Two parallel gear shafts in a robot's wrist push back with up to 3.4 kN each, and this piece holds both sets of bearings in their bores. Seen along the shafts from the midpoint between them, their axes lie at (0, ±24) mm, and each pushes through a loose ring of 33 mm bore and 39.9 mm outside that stands 2 mm proud of the aluminium wall. The piece goes in last, over gears 32 mm across on the shafts, into a room from −22 to 33 mm sideways and ±47 mm up, whose left corners are cut off between (−22, ±34) and (−9, ±47); it runs in grease, and 1,500 are needed a year.

One plate for both shafts saves screws in a tight room. It is 6 mm S355, laser-cut and tumbled, with an outline that follows the room at about 3 mm.

Two 33 mm holes let it pass over the gears and still press on the rings. Because the rings stand 2 mm proud, the plate never touches the wall, and all the screws' force goes into the bearings.

Four M4 screws hold it: one on each side between the shafts, at (−13, 0) and (20, 0), and two at (24, ±38). With both shafts pushing at once, the left screw carries most, about 4.3 kN if the plate stays rigid, under its 5.3 kN preload.

The weak spot is the rim left of each hole. The room leaves it only 3 mm wide, so its bending under load is to be tested.

The model, in FreeCAD:

```python
"""Clamp plate, with x sideways and y up; the midpoint between the shafts lies at (-104, 4)."""

import FreeCAD as App
import Part
from FreeCAD import Vector

CLEARANCE = {3: 3.4, 4: 4.5, 5: 5.5, 6: 6.6, 8: 9, 10: 11, 12: 13.5, 16: 18}

SHAFT_Y = -104
HYPOID_OFFSETS = (28, -20)
DRIVE_AXES = [(SHAFT_Y, z) for z in HYPOID_OFFSETS]
CLAMP_SCREWS = [(-117, 4), (-84, 4), (-80, 42), (-80, -34)]

points = [(-74, 48), (-112, 48), (-123.5, 36.5), (-123.5, -28.5), (-112, -40), (-74, -40)]
holes = [*[(*p, 33) for p in DRIVE_AXES], *[(*p, CLEARANCE[4]) for p in CLAMP_SCREWS]]  # (x, y, diameter)
thickness = 6
corner = 5

outline = Part.makePolygon([Vector(x, y, 0) for x, y in points + points[:1]])
sheet = Part.Face(outline).extrude(Vector(0, 0, thickness))
sheet = sheet.makeFillet(corner, [e for e in sheet.Edges if e.BoundBox.ZLength > thickness / 2])
sheet = sheet.cut([Part.makeCylinder(d / 2, thickness + 2, Vector(x, y, -1)) for x, y, d in holes])

result = sheet
Part.show(result)
```
